A crane sets a 1,000 kg pallet on a driverless vehicle, up to 10 mm off its place. This pin catches one of the pallet's bushes and then holds the pallet while the vehicle drives.
- Bush: 30.5 bore, right through the pallet.
- The pin stands in a steel seat with a 20 mm bore, 17.5 deep. Datum: the seat's top face.
- The pallet's underside is 6.85 above the datum while travelling, and 0.5 above it when lifted.
- Side load: 2.8 kN, from the hardest start at 2.8 m/s², all on this pin.
- It may not come out when the pallet is lifted off, and can't be painted, since the bush rubs on it.
- 100 a year.

Catching a bush that is 10 mm off takes a long, slim nose. The cone runs from full diameter down to 10 mm near the tip, so a 30.5 bush still finds it 10 mm off centre. Below the cone a cylinder of 29.92 holds the pallet with 0.29 play to each side. It reaches 20 above the seat, so 13 mm of it stay in the bush even while travelling.

The shank is 20.05 for the 20 bore, a press fit that stays put when the pallet is lifted away, and a shoulder stops it at the seat's face. It is 16 long, so it never comes out below. At worst 2.8 kN acts 20 mm up: 56 N m on the 20 mm shank, or 71 MPa.

All of it is round, so it is turned from bar, shank first. Stainless 303 cuts easily and needs no coating that a bush could rub off.

CAD program (CadQuery, mm):

```python
"""Locator pin."""

import cadquery as cq

LOCATOR_D = 30
LOCATOR_H = 40
LOCATOR_CONE = 20
SHANK_D = 20
SHANK_L = 16
SHANK_PRESS = 0.05


def half_section(*points):
    """Half section (radius, z) of a round piece, ready to revolve about Z."""
    return cq.Workplane("XZ").polyline(points).close()


def locator_profile():
    """Pressed into its seat up to the shoulder; for pallet bushes of 30.5."""
    shank, r = (SHANK_D + SHANK_PRESS) / 2, LOCATOR_D / 2 - 0.04
    return [
        (shank - 0.6, -SHANK_L),
        (shank, 1.5 - SHANK_L),
        (shank, 0),
        (r, 0),
        (r, LOCATOR_H - LOCATOR_CONE),
        (5, LOCATOR_H - 1),
        (3.5, LOCATOR_H),
    ]


profile = locator_profile()

result = half_section(*profile, (0, LOCATOR_H), (0, -SHANK_L)).revolve(360, (0, 0), (0, 1))
```
